- Job: turn the hollow screw that lifts a 600 kg load, and pass that load down to the thrust bearing.
- Datum: the screw's axis, at the bearing's upper face.
- Screw: journal 100 mm, with a shoulder 112 mm across resting on this part 20 mm up. Key 8 mm wide, 18 long with round ends, 3 mm proud.
- Bearing washer below: 100 to 135 mm across.
- Pinion: 30 teeth, module 2.5, 20° pressure angle, axis 150 mm away, from 7 mm below the datum to 25 above. The ratio is 3:1.
- Six M8 screws lie underneath, evenly spaced on a 172 mm circle, and should stay within reach of a key.
- Load: at peak 178 N m, with 16 kN along the axis; 50 rpm.
- Room: 256 mm across. Greased, indoors. 200 a year.

A 3:1 ratio with a 30-tooth pinion means 90 teeth, a pitch circle of 225 mm and a tip circle of 230 mm, inside the 256 mm allowed. The width is the 20 mm between bearing and shoulder, and the pinion overlaps it on both sides.

At 178 N m the teeth carry 178 / 0.1125 = 1.6 kN, roughly 70 MPa at the root. Hobbed and case-hardened 16MnCr5 has plenty in hand there, and the hard flanks resist wear.

The load passes straight through the body, so both faces and the bore are ground after hardening. A face out of square would tilt the screw. On the 100 to 112 mm shoulder, 16 kN is only about 9 MPa.

Twelve 25 mm holes on the 172 mm circle take out 0.9 kg. In the right position, six of them line up with the screws beneath. They leave an 11 mm rim under the teeth and stay clear of the bearing washer.

The model, in CadQuery:

```python
"""Lift gear."""

import math
import cadquery as cq

LEAD_IN = 0.5


def polar(radius, angle):
    return (radius * math.cos(math.radians(angle)), radius * math.sin(math.radians(angle)))


def bolt_circle(diameter, count, start=0):
    return [polar(diameter / 2, start + 360 * k / count) for k in range(count)]


KEYWAY = {5: (3, 2.3), 6: (3.5, 2.8), 8: (4, 3.3)}  # depth in shaft and hub, DIN 6885
MODULE = 2.5
BACKLASH = 0.12
GEAR_TEETH = 90
GEAR_W = 20
GEAR_HOLES, GEAR_HOLE, GEAR_KEY = bolt_circle(172, 12, 15), 25, 8
JOURNAL_D = 100


def toothed(teeth):
    """An involute spur wheel of 20 degrees, with a tooth on +x."""
    pitch = MODULE * teeth / 2
    base, root, tip = pitch * math.cos(math.radians(20)), pitch - 1.25 * MODULE, pitch + MODULE
    roll = lambda r: math.sqrt(max(r * r / base**2 - 1, 0)) - math.acos(min(base / r, 1))
    half = lambda r: math.degrees((math.pi * MODULE / 2 - BACKLASH) / (2 * pitch) + roll(pitch) - roll(r))
    low = max(base, pitch - MODULE)
    foot, step = half(low) + math.degrees(0.15 * MODULE / root), 360 / teeth
    outline = cq.Workplane("XY").moveTo(*polar(root, -foot))
    for k in range(teeth):
        at = lambda r, angle: polar(r, k * step + angle)
        if k:
            outline = outline.lineTo(*at(root, -foot))
        outline = (
            outline.lineTo(*at(low, -half(low)))
            .threePointArc(at(pitch, -half(pitch)), at(tip, -half(tip)))
            .lineTo(*at(tip, half(tip)))
            .threePointArc(at(pitch, half(pitch)), at(low, half(low)))
            .lineTo(*at(root, foot))
        )
    return outline.close()


width = GEAR_W
bore = JOURNAL_D
key = GEAR_KEY

keyway = cq.Workplane("XY").box(bore / 2 + KEYWAY[key][1], key, width, centered=(False, True, False))

result = (
    toothed(GEAR_TEETH)
    .extrude(width)
    .faces(">Z")
    .workplane(origin=(0, 0, width))
    .hole(bore)
    .edges("%CIRCLE")
    .filter(lambda e: abs(e.radius() - bore / 2) < 0.01)
    .chamfer(LEAD_IN)
    .cut(keyway)
    .faces(">Z")
    .workplane(origin=(0, 0, width))
    .pushPoints(GEAR_HOLES)
    .hole(GEAR_HOLE)
)
```
